- Electrical path from the outside of a bath toy's shell to a pad on its circuit board. Water or a finger across two of them wakes the toy.
- Datum: the underside of the boss that it sits in; up is outwards, mm.
- Shell: bore of 2.4, with a short lead-in cone, running up to the skin at 3.4.
- Board: pad at 2.6 below the datum. When the hull is welded, the shell sinks and leaves 2.3.
- It is pushed in from inside before the hull is closed, and must not come out when picked at.
- It has to seal the bore against 10 kPa of fresh water.
- Only a sensing current flows.
- 2,000,000 a year.

One piece has to conduct, seal and take up the weld's movement. Silicone filled with carbon does all three, and needs no spring, wire or solder. It is compression moulded and parted at the shoulder.

The stem is 2.5 mm and is moulded as long as the bore, 3.4 mm. Rubber keeps its volume when squeezed, and 18.2 mm³ of it goes into a bore of 15.6 mm³, so its end stands about 0.5 mm proud of the skin. At its inner end a band of 2.8 mm by 1.1 mm is squeezed by 14% in the 2.4 mm bore and makes the seal. A cone above the band eases it in.

Below the shoulder the foot is 3.4 mm across, too wide to be pulled out through the bore. It is 2.8 mm long, so it presses on the pad by 0.2 mm at first and by 0.5 mm after welding. It therefore keeps contact even if the weld sinks less than planned.

CAD program (build123d, mm):

```python
"""Sensor plug. A plug of conductive rubber: its band is squeezed in the shell, its foot presses on a pad of the board."""

from build123d import *

SENSOR_TOP = 19.4
SENSOR_BOSS_Z = 16
SENSOR_FOOT_D = 3.4
SENSOR_PRESS = 0.2
SENSOR_STEM_D, SENSOR_BAND_D, SENSOR_BAND_H = 2.5, 2.8, 1.1  # the band seals, squeezed by 14 %
BOARD_Z = 12.6
BOARD_T = 0.8
STANDING, HANGING = (Align.CENTER, Align.CENTER, Align.MIN), (Align.CENTER, Align.CENTER, Align.MAX)

foot = BOARD_Z + BOARD_T - SENSOR_PRESS - SENSOR_BOSS_Z
with BuildPart() as plug:
    Cylinder(SENSOR_STEM_D / 2, SENSOR_TOP - SENSOR_BOSS_Z, align=STANDING)
    Cylinder(SENSOR_FOOT_D / 2, -foot, align=HANGING)
    circles = plug.edges().filter_by(GeomType.CIRCLE).sort_by(Axis.Z)
    fillet([circles[0], circles[-1]], 0.3)
    Cylinder(SENSOR_BAND_D / 2, SENSOR_BAND_H, align=STANDING)
    with Locations((0, 0, SENSOR_BAND_H)):
        Cone(SENSOR_BAND_D / 2, SENSOR_STEM_D / 2, 0.4, align=STANDING)

result = plug.part
```
